The elbow servo of a desktop robot arm turns this piece, and the gripper hangs from its other end. With the elbow axis as datum and x toward the gripper, the servo's disc horn has four M3 threads on a 14 mm circle and a centre screw with a 5.5 mm head. An M3 standoff joins the piece to the forearm's opposite side at x = 33.5 mm.

A 3 mm cross plate enters it with a tab 15 mm tall, its front face at x = 63.5, and must not rattle. That tab is pulled forward with about 10 N all the time, while the gripper's base, 3 mm thick, pushes back on this piece's end face at x = 66, at mid height. A crash loads it with the servo's 1.08 N·m. We need 400 a year for indoor use.

A rattle at the cross plate would show at the fingertips, so the tab's slot is the feature that matters. It is 3.05 × 15.15 mm, cut by laser to suit the measured acrylic sheet, nominally 3 mm.

In front of the slot only 2.5 mm of sheet remains up to the end at x = 66. That is enough for the steady pull, because the tab pushes on it from behind and the gripper's base from in front, so it is mostly squeezed.

The side is 30 mm wide, with a 15 mm radius round the elbow and 3.5 mm corners at the front. Two 4.5 mm slots from x = 14 to 56 lighten it; the section left sees 1,080 × 15 / 4,000 = 4 MPa in a crash. Horn holes of 3.1 mm keep the forearm's angle true to the servo, and a 6.2 mm hole gives access to the centre screw.

The model, in CadQuery:

```python
"""Forearm horn side."""

import cadquery as cq

T = 3  # this side and the cross plate, both black acrylic
SNUG_T, SNUG_L = 0.05, 0.15  # play across and along the tabs that carry the gripper; their slots are cut to the measured sheet
M3_HOLE = 3.4
CLOSE_HOLE = 3.1  # locates an M3 screw at the horn
HORN_PCD = 14
CENTRE_HOLE = 6.2  # passes the horn's centre screw
LINK_W, SLOT_W, SLOT_PITCH = 30, 4.5, 20
CORNER_R = 3.5
FORE_END = 66
FORE_POST = 33.5
FORE_SLOT = (14, 56)
END_X = 63.5
END_TAB = 15


def horn_holes():
    """The disc horn's four screw holes and the way to its centre screw."""
    return (
        cq.Workplane("XY")
        .circle(CENTRE_HOLE / 2)
        .polarArray(HORN_PCD / 2, 0, 360, 4)
        .circle(CLOSE_HOLE / 2)
        .extrude(T)
    )


def link_blank(end, slot, posts):
    """A side plate of the arm: round about its joint, with two long slots and holes for standoffs."""
    return (
        cq.Workplane("XY")
        .moveTo(0, LINK_W / 2)
        .threePointArc((-LINK_W / 2, 0), (0, -LINK_W / 2))
        .lineTo(end, -LINK_W / 2)
        .lineTo(end, LINK_W / 2)
        .close()
        .extrude(T)
        .edges("|Z and >X")
        .fillet(CORNER_R)
        .faces(">Z")
        .workplane(origin=(0, 0, T))
        .pushPoints([(sum(slot) / 2, side * SLOT_PITCH / 2) for side in (-1, 1)])
        .slot2D(slot[1] - slot[0], SLOT_W)
        .cutThruAll()
        .pushPoints([(x, 0) for x in posts])
        .hole(M3_HOLE)
    )


def forearm_blank():
    tab_slot = (
        cq.Workplane("XY")
        .center(END_X - (T + SNUG_T) / 2, 0)
        .rect(T + SNUG_T, END_TAB + SNUG_L)
        .extrude(T)
    )
    return link_blank(FORE_END, FORE_SLOT, [FORE_POST]).cut(tab_slot)


result = forearm_blank().cut(horn_holes())
```
